Inside the base of a household fan, a 5 mm round cord must be held so that a 60 N tug doesn't reach its terminals. The base offers two screw bosses 18 mm apart, cored for 2.9 mm tapping screws, with their ends in one plane. The cord passes midway between them, at right angles to the line that joins them. Above it a saddle rib, about 13.5 mm long and 2 mm thick, crosses the cord; its edge lies 2.2 mm back from the plane of the boss ends. The bottom cover comes within 7.5 mm of that plane on the other side, and screw heads must fit there too. Mains parts share the space. Each fan has two such places, for the mains cord and the motor harness, so 400,000 are needed a year.

The cord has to be pinched between this piece and the saddle, while the piece itself seats hard on the two bosses, so that the squeeze doesn't depend on how far the screws are driven. It is a bar 26 x 8 mm and 3 mm thick with a groove 1.8 mm deep. From groove floor to saddle is 2.2 + 1.8 = 4.0 mm, so the 5 mm cord is squeezed by 1 mm. The groove is 8 mm wide, which leaves the flattened cord room to spread. Whether this holds 60 N is to be tested.

Two 3.2 mm holes pass the screws. Bar and screw heads together take about 5.4 of the 7.5 mm.

PA6 is tough enough for the 1.2 mm left under the groove, and the V0 grade suits a place beside mains parts. It is injection moulded; the core forms the groove, whose sides have 5 degrees of draft.

CAD program (CadQuery, mm):

```python
"""Cord clamp. Its face at z = 3 seats on the boss ends; the screw heads bear on the face at z = 0."""

from math import radians, tan
import cadquery as cq

CLAMP_SPAN = 18
CLEAR = {2.2: 2.4, 2.9: 3.2, 3.5: 3.9, 4: 4.5}


def section(length, width, radius, less):
    """A rounded rectangle, drawn in by less on every side."""
    return cq.Sketch().rect(length - 2 * less, width - 2 * less).vertices().fillet(radius - less)


# the body narrows by its draft toward z = 0
body = (
    cq.Workplane("XY")
    .placeSketch(
        section(CLAMP_SPAN + 8, 8, 3, 3 * tan(radians(0.65))),
        section(CLAMP_SPAN + 8, 8, 3, 0).moved(cq.Location(cq.Vector(0, 0, 3))),
    )
    .loft(ruled=True)
)

holes = (
    cq.Workplane("XY")
    .pushPoints([(-CLAMP_SPAN / 2, 0), (CLAMP_SPAN / 2, 0)])
    .circle(CLEAR[2.9] / 2)
    .extrude(3)
)

# the cord lies here, squeezed against the saddle
less = (3 - 1.2) * tan(radians(5))
groove = (
    cq.Workplane("XZ")
    .polyline([(-4, 3), (4, 3), (4 - less, 1.2), (-4 + less, 1.2)])
    .close()
    .extrude(5, both=True)
)

result = body.cut(holes).cut(groove)
```
